A hose boom swivels endlessly on this post above a robot's deck, and the wash water runs down inside it. Heights are from the top of its 6 mm foot plate.

- Foot plate: 20.1 mm centre hole, and four M5 screws from below at x ±20, y ±12.
- Water socket: 16 mm in diameter, from −9 down to −21 mm. The post plugs into it and seals with a 12.5 × 2 mm O-ring.
- Two 6805 bearings (25 × 37 × 7 mm) from 11 to 18 and 48 to 55 mm, with a sleeve between. The hub round them starts at 10 mm.
- A rotary joint's G1/4 stem reaches 9 mm into the top and clamps a cap there. A 6 mm hexagon key must reach it from below. The inner rings keep slight end play.
- Moment from the hose on the boom: 21 N·m. Water: 3 bar.
- 200 a year.

Bearing seats, seal and thread share one axis, so the post is turned in one piece from 6061-T6 bar, 73.2 mm long.

A flange of 60 × 9 mm stands on the foot plate and takes the four M5 threads. It ends 1 mm below the hub. A 28 mm shoulder lifts the lower bearing to its height. The seats are 24.98 mm, so the rings slip on, with 24.8 mm between them. The top stands 0.2 mm above the upper ring, which gives the end play under the cap.

With the 8 mm bore, the hose's moment gives 21,000 / 1,480 mm³ = 14 MPa at the lower bearing. That bore also passes the 6 mm key, 6.9 mm over its corners.

Below, the nipple is 15.9 mm in diameter. Its 12.8 mm groove squeezes the O-ring by 20% in the socket, so the post lifts out without opening a pipe thread.

CAD program (build123d, mm):

```python
"""Mast. Its nipple's lower end is z = 0, so the top of the foot plate is at z = 18."""

from math import radians, sin, tan
from build123d import *

X, Y, Z = Vector(1, 0, 0), Vector(0, 1, 0), Vector(0, 0, 1)
G14 = 13.16
G14_PITCH = 1.337
PITCH = {3: 0.5, 4: 0.7, 5: 0.8, 6: 1, 8: 1.25, 10: 1.5}  # ISO 261 coarse
CHAMFER = 0.4


def frame(at, z, x=None):
    """A place whose Z points along z."""
    z = Vector(z)
    return Location(Plane(Vector(at), x_dir=x or (X if abs(z.X) < 1e-6 else Y), z_dir=z))


def plain(at, along, d, depth, **more):
    return dict(at=tuple(Vector(at)), along=tuple(Vector(along)), d=d, depth=depth, **more)


def tapped(at, along, m, depth, blind=True, pitch=None):
    """A thread of that depth; a blind hole is drilled three pitches deeper."""
    lead = pitch or PITCH[m]
    return plain(at, along, round(m - lead + 0.01, 1), depth + 3 * lead * blind, tap=m, tap_depth=depth, pitch=lead, blind=blind)


TEE_SOCKET = (16, 12)
NIPPLE_D = TEE_SOCKET[0] - 0.1
NIPPLE_TIP = 2
NIPPLE_GROOVE = (12.8, 2.65)
MAST_FLANGE_Z = 18
MAST_L = 73.2
MAST_SCREWS = [(j * 20, k * 12) for j in (-1, 1) for k in (-1, 1)]  # their heads lie under the foot plate, beside the water socket
MAST = dict(outer=[(NIPPLE_D, NIPPLE_TIP), NIPPLE_GROOVE, (NIPPLE_D, 8.35), (19.9, 5), (60, 9), (28, 2), (24.98, 7), (24.8, 30), (24.98, 7.2)], bore=[(8, MAST_L)],
            holes=[tapped((0, 0, MAST_L), -Z, G14, 11, pitch=G14_PITCH)])
MAST_DRILLING = [tapped((x, y, MAST_FLANGE_Z), Z, 5, 9, False) for x, y in MAST_SCREWS]


def outline(points):
    """A face through corners (x, y), or (x, y, radius) where they are rounded."""
    corners, runs = [Vector(p[0], p[1]) for p in points], []
    for k, p in enumerate(points):
        at, radius = corners[k], p[2] if len(p) > 2 else 0
        back, on = (corners[k - 1] - at).normalized(), (corners[(k + 1) % len(points)] - at).normalized()
        half = radians(back.get_angle(on)) / 2
        reach = radius / tan(half)
        runs.append((at + back * reach, at + (back + on).normalized() * (radius / sin(half) - radius), at + on * reach) if radius else (at,))
    edges = []
    for run, following in zip(runs, runs[1:] + runs[:1]):
        if len(run) == 3:
            edges.append(Edge.make_three_point_arc(*run))
        if (run[-1] - following[0]).length > 1e-6:
            edges.append(Edge.make_line(run[-1], following[0]))
    face = Face(Wire(edges))
    return face if face.normal_at().Z > 0 else -face


def contour(steps, chamfer, inside=False):
    """(radius, z) along the steps (diameter, length) of a shaft or bore. Corners that stand out are chamfered; low steps are ramps."""
    sign, z, points = -1 if inside else 1, 0, []
    radii = [step[0] / 2 for step in steps]
    grooves = [not inside and 0 < k < len(steps) - 1 and max(radii[:k]) > r < max(radii[k + 1:]) for k, r in enumerate(radii)]
    for k, (d, length) in enumerate(steps):
        cuts = []
        for other in (k - 1, k + 1):
            if not d or grooves[k]:
                cuts.append((0, 0))
            elif not 0 <= other < len(steps):
                cuts.append((chamfer, chamfer))
            else:
                beyond = max(radii[:other] if other < k else radii[other + 1:]) if grooves[other] else radii[other]
                rise = sign * (radii[k] - beyond)
                cuts.append((0, 0) if rise <= 0 else (rise, 0.5) if rise < 2 * chamfer else (chamfer, chamfer))
        (r0, z0), (r1, z1) = cuts
        points += [(d / 2 - sign * r0, z), (d / 2, z + z0), (d / 2, z + length - z1), (d / 2 - sign * r1, z + length)]
        z += length
    points = [(round(r, 4), round(z, 4)) for r, z in points]
    return [p for k, p in enumerate(points) if k == 0 or p != points[k - 1]]


def length_of(turned):
    return sum(step[1] for step in turned["outer"])


def half_section(turned):
    """Half the section of a turned piece, which stands on z = 0."""
    bore = contour(turned.get("bore", [(0, length_of(turned))]), CHAMFER, True)
    return Plane.XZ * outline(contour(turned["outer"], turned.get("chamfer", CHAMFER)) + bore[::-1])


def drill(holes):
    """Cuts holes with their threads, countersinks and drill points."""
    for hole in holes:
        r, depth = hole["d"] / 2, hole["depth"]
        wide, deep = hole.get("tap", hole.get("ream", hole["d"])) / 2, hole.get("tap_depth", hole.get("ream_depth", depth))
        mouth = hole.get("countersink", 2 * wide) / 2
        points = [(0, -0.5), (mouth, -0.5), *([(mouth, 0), (wide, mouth - wide)] if mouth > wide else []), (wide, deep)]
        points += [(r, deep), (r, depth)] if depth > deep else [(r, depth)] if r < wide and hole["blind"] else []
        points.append((0, depth + 0.6 * r * hole.get("blind", False)))
        place = frame(hole["at"], hole["along"]) if abs(hole["along"][1]) < 1e-6 or abs(hole["along"][0]) < 1e-6 else Location(Plane(hole["at"], z_dir=hole["along"]))
        add(Solid.revolve(Plane.XZ * outline(points), 360, Axis.Z).moved(place), mode=Mode.SUBTRACT)


turned = MAST
drilling = MAST_DRILLING

with BuildPart() as piece:
    revolve(half_section(turned), Axis.Z)
    drill([*turned.get("holes", []), *drilling])

result = piece.part
```
